- Turns a robot's camera head: a servo on the head drives this gear round a larger one that stands still on the deck.
- Fixed gear: 64 teeth, module 1, 20° pressure angle, from 0 to 7 mm above the deck.
- Servo: output pointing down, 3.5 turns of travel, 1.1 N m at stall. It has a 24-tooth spline of 5.9 mm over the tips and 5.4 mm at the roots, 4 mm long, below a shoulder 8 mm above the deck. An M3 thread is in its end.
- The servo can be placed at whatever distance the mesh needs.
- The head must turn through 380° in all, with as much torque as the servo allows.
- It passes a 25 mm hole in the turntable. The screw head under it needs 2.5 mm above the deck.
- Little lubrication; some dust.

Torque asks for few teeth, and travel for many. The servo gives 1,260°, so the head turns 1,260 × z / 64. Nineteen teeth reach 374° and twenty reach 394°, so I take twenty, a ratio of 3.2. The centres are then 42 mm apart, and the 22 mm tip circle passes the turntable's hole.

The pinion is 4.5 mm thick, from 3.5 to 8 mm above the deck. It covers the whole spline with 0.5 mm over, so the end screw clamps the pinion and not the shaft. It meshes with the fixed gear over 3.5 mm.

At stall the tooth force is 1.1 / 0.010 = 110 N. In bending that gives 110 / (3.5 × 1 × 0.32) = 98 MPa, and drawn C360 rod yields at 170 or more. Brass also runs well with little grease, and is easy to broach for the fine spline. The blank is turned, broached and hobbed, with the teeth thinned by 0.1 mm for backlash.

CAD program (FreeCAD, mm):

```python
"""Pan pinion. z = 0 bears on the servo's shoulder, 8 mm above the deck, and z points down."""

import math
import FreeCAD as App
import Part
from FreeCAD import Vector

MODULE = 1
PINION_TEETH = 20
BACKLASH = 0.1
PINION_T = 4.5
SPLINE_D, SPLINE_ROOT, SPLINE_TEETH = 5.9, 5.4, 24  # the 24-tooth servo spline


def polar(radius, degrees):
    return Vector(radius * math.cos(math.radians(degrees)), radius * math.sin(math.radians(degrees)), 0)


def gear_outline(teeth):
    """Involute teeth of 20 degrees, one on +x."""
    pitch = MODULE * teeth / 2
    base, tip, root = pitch * math.cos(math.radians(20)), pitch + MODULE, pitch - 1.25 * MODULE
    involute = lambda r: math.sqrt((r / base) ** 2 - 1) - math.acos(base / r)
    half = lambda r: math.degrees((math.pi * MODULE / 2 - BACKLASH) / (2 * pitch) + involute(pitch) - involute(max(r, base)))
    low = max(base, root)
    edges = []
    for k in range(teeth):
        at, after = 360 * k / teeth, 360 * (k + 1) / teeth
        if root < low:
            edges.append(Part.LineSegment(polar(root, at - half(root)), polar(low, at - half(low))).toShape())
        edges.append(Part.Arc(*[polar(r, at - half(r)) for r in (low, pitch, tip)]).toShape())
        edges.append(Part.Arc(polar(tip, at - half(tip)), polar(tip, at), polar(tip, at + half(tip))).toShape())
        edges.append(Part.Arc(*[polar(r, at + half(r)) for r in (tip, pitch, low)]).toShape())
        if root < low:
            edges.append(Part.LineSegment(polar(low, at + half(low)), polar(root, at + half(root))).toShape())
        edges.append(Part.Arc(polar(root, at + half(root)), polar(root, (at + after) / 2), polar(root, after - half(root))).toShape())
    return Part.Face(Part.Wire(edges))


def spline_points(play=0.0):
    return [polar(((SPLINE_ROOT if k % 2 else SPLINE_D) + play) / 2, 180 * k / SPLINE_TEETH) for k in range(2 * SPLINE_TEETH)]


points = spline_points()
spline = Part.Face(Part.makePolygon(points + points[:1]))
pinion = gear_outline(PINION_TEETH).extrude(Vector(0, 0, PINION_T))
pinion = pinion.cut(spline.extrude(Vector(0, 0, PINION_T)))

result = pinion
Part.show(result)
```
